Joins a hydraulic motor to the input shaft of an oil-filled gearbox. All stations run from the motor's mounting face into the gearbox, in mm.

- Motor shaft: DIN 5480 W20 x 2 x 8, ending anywhere from 30 to 48.
- Input shaft: module 1, 16 teeth, 25°, tips 18, from 54.35 on. It floats 0.35 either way and must be stopped by this part.
- Ball bearing 30 x 47 x 9, from 39 to 48; a seal sleeve with 30 bore, from 26 to 39. Both are fitted from the motor side.
- Housing bore: 41 to station 52, narrowing to 31 at 57 and ending at 74.5.
- Gear oil must not reach the motor spline through it.
- It must be possible to pull it out from the motor side, with its bearing.
- 52 N m, both ways, 3,000 rpm.
- 600 a year.

Oil must not pass through, so the two splines are separate blind sockets with a solid 3.5 mm web between them. The web also stops the input shaft.

The motor socket opens at 16 mm and has room for a shaft up to 50 mm, 2 mm past the longest. The shortest shaft still engages over 12 mm past the mouth's chamfer: 52 N m on 8 teeth, which bear over 1.8 mm between the 16 mm bore and the shaft's 19.6 mm tips, at 8.9 mm radius, is 34 MPa. Below each spline a groove 6 mm wide gives the broach's chips room, since it can't pass through.

Outside, a 30 mm seat takes bearing and sleeve, and a 34 mm shoulder stops the bearing. Behind the shoulder the body drops to 28 mm to clear the 31 mm bore. The nose is 28 mm too, so the bearing slides over it; a groove there takes a puller.

It is turned from 16MnCr5 bar and carburised so that the splines resist fretting. The bearing seat is ground.

CAD program (FreeCAD, mm):

```python
"""Coupling. z = 0 is its mouth, 16 from the motor's mounting face; z runs into the gearbox.

LIP_AT, BALL_AT and COUPLING_AT count from a plane 13 from that face."""

import math
import FreeCAD as App
import Part
from FreeCAD import Vector

LIP_AT = 13
BALL_BORE = 30
BALL_W = 9
BALL_AT = 26
PRESSURE = 25
MOTOR_SPLINE, MOTOR_MINOR, MOTOR_MAJOR, MOTOR_SHIFT = (2, 8, 30), 16, 20, 0.45  # DIN 5480 N20 x 2 x 8
SHAFT_SPLINE, SHAFT_MINOR, SHAFT_MAJOR = (1, 16, PRESSURE), 14.5, 18
SPLINE_PLAY, SPLINE_ROOM = 0.06, 0.5  # on each of two mating teeth; over the crests
COUPLING_AT, COUPLING_D, COUPLING_L = 3, 28, 57
SOCKET_L, CHIP_ROOM, WEB_AT, WEB_T, REAR_SPLINE_AT = 28, 6, 34.5, 3.5, 44.5  # takes a shaft that ends 30 to 48 from the motor face
ABUT_D = 34
BALL_SEAT = BALL_BORE + 0.01


def C(size):
    return "chamfer", size


def R(size):
    return "fillet", size


ABUT = BALL_AT + BALL_W - COUPLING_AT
COUPLING = [(MOTOR_MINOR, 0, C(2)), (COUPLING_D, 0, C(0.5)), (COUPLING_D, LIP_AT - COUPLING_AT), (BALL_SEAT, LIP_AT - COUPLING_AT, C(0.5)),
            (BALL_SEAT, ABUT - 2.5), (BALL_BORE - 0.8, ABUT - 1.5), (BALL_BORE - 0.8, ABUT, R(0.6)),
            (ABUT_D, ABUT), (ABUT_D, ABUT + 3), (COUPLING_D, ABUT + 6), (COUPLING_D, COUPLING_L, C(1)), (SHAFT_MINOR, COUPLING_L, C(1)),
            (SHAFT_MINOR, WEB_AT + WEB_T), (0, WEB_AT + WEB_T), (0, WEB_AT), (MOTOR_MINOR, WEB_AT)]
NOSE_GROOVE = (26.6, COUPLING_D, 3, 1.6)  # a puller draws the coupling out by it, with its sleeve and bearing
CHIP_GROOVES = [(MOTOR_MAJOR + 1, MOTOR_MINOR, SOCKET_L, CHIP_ROOM), (SHAFT_MAJOR + 1.5, SHAFT_MINOR, REAR_SPLINE_AT - CHIP_ROOM, CHIP_ROOM)]


def section(corners):
    """Half section of a turned piece."""
    points = [Vector(d / 2, 0, z) for d, z, *_ in corners]
    edges, ends = [], []
    for k, (_, _, *edge) in enumerate(corners):
        corner = points[k]
        start = end = corner
        for _, size in edge:  # dressed corners are square
            start = corner + (points[k - 1] - corner).normalize() * size
            end = corner + (points[(k + 1) % len(points)] - corner).normalize() * size
        if ends:
            edges.append(Part.LineSegment(ends[-1][1], start).toShape())
        for dress, size in edge:
            if dress == "fillet":
                centre = start + end - corner
                middle = centre + (corner - centre).normalize() * size
                edges.append(Part.Arc(start, middle, end).toShape())
            else:
                edges.append(Part.LineSegment(start, end).toShape())
        ends.append((start, end))
    edges.append(Part.LineSegment(ends[-1][1], ends[0][0]).toShape())
    return Part.Face(Part.Wire(edges))


def band(d0, d1, z, width):
    """Half section of a groove or plain ring."""
    return section([(d0, z), (d1, z), (d1, z + width), (d0, z + width)])


def turned(half):
    return half.revolve(Vector(0, 0, 0), Vector(0, 0, 1), 360)


def toothed(module, teeth, pressure, root, crest, thicker, rounded=0):
    """Involute outline with a tooth on +x; thicker is added to the tooth at the pitch circle, and the crest is rounded to that depth."""
    base = module * teeth / 2 * math.cos(math.radians(pressure))

    def involute(r):
        angle = math.acos(min(1, base / r))
        return math.degrees(math.tan(angle) - angle)

    def point(r, side, turn):
        half = 90 / teeth + math.degrees(thicker / (module * teeth)) + involute(module * teeth / 2) - involute(r)
        angle = math.radians(turn + side * half)
        return Vector(r * math.cos(angle), r * math.sin(angle), 0)

    foot, top = max(base, root / 2), crest / 2 - rounded
    radii = [foot + (top - foot) * (k / 5) ** 1.5 for k in range(6)]

    def flank(side, turn):
        """Edges of one side of a tooth, from root to crest."""
        edges = []
        if foot > root / 2:
            edges.append(Part.LineSegment(point(root / 2, side, turn), point(foot, side, turn)).toShape())
        curve = Part.BSplineCurve()
        curve.interpolate([point(r, side, turn) for r in radii])
        edges.append(curve.toShape())
        return edges

    edges = []
    for turn in spaced(teeth):
        edges += flank(-1, turn)
        edges.append(Part.Arc(point(top, -1, turn), point(crest / 2, 0, turn), point(top, 1, turn)).toShape())
        edges += flank(1, turn)[::-1]
        edges.append(Part.Arc(point(root / 2, 1, turn), point(root / 2, 0, turn + 180 / teeth),
                              point(root / 2, -1, turn + 360 / teeth)).toShape())
    return Part.Face(Part.Wire(edges))


def spline_hole(spline, minor, major):
    return toothed(*spline, minor - 0.2, major + SPLINE_ROOM, SPLINE_PLAY)


def motor_hole():
    module, _, pressure = MOTOR_SPLINE
    return toothed(*MOTOR_SPLINE, MOTOR_MINOR - 0.2, MOTOR_MAJOR, 2 * module * MOTOR_SHIFT * math.tan(math.radians(pressure)) + SPLINE_PLAY)


def spaced(count, start=0):
    return [start + 360 * k / count for k in range(count)]


coupling = turned(section(COUPLING))
for groove in (NOSE_GROOVE, *CHIP_GROOVES):
    coupling = coupling.cut(turned(band(*groove)))
coupling = coupling.cut(motor_hole().extrude(Vector(0, 0, SOCKET_L)))
rear_hole = spline_hole(SHAFT_SPLINE, SHAFT_MINOR, SHAFT_MAJOR).extrude(Vector(0, 0, COUPLING_L))
coupling = coupling.cut(rear_hole.translated(Vector(0, 0, REAR_SPLINE_AT)))

result = coupling
Part.show(result)
```
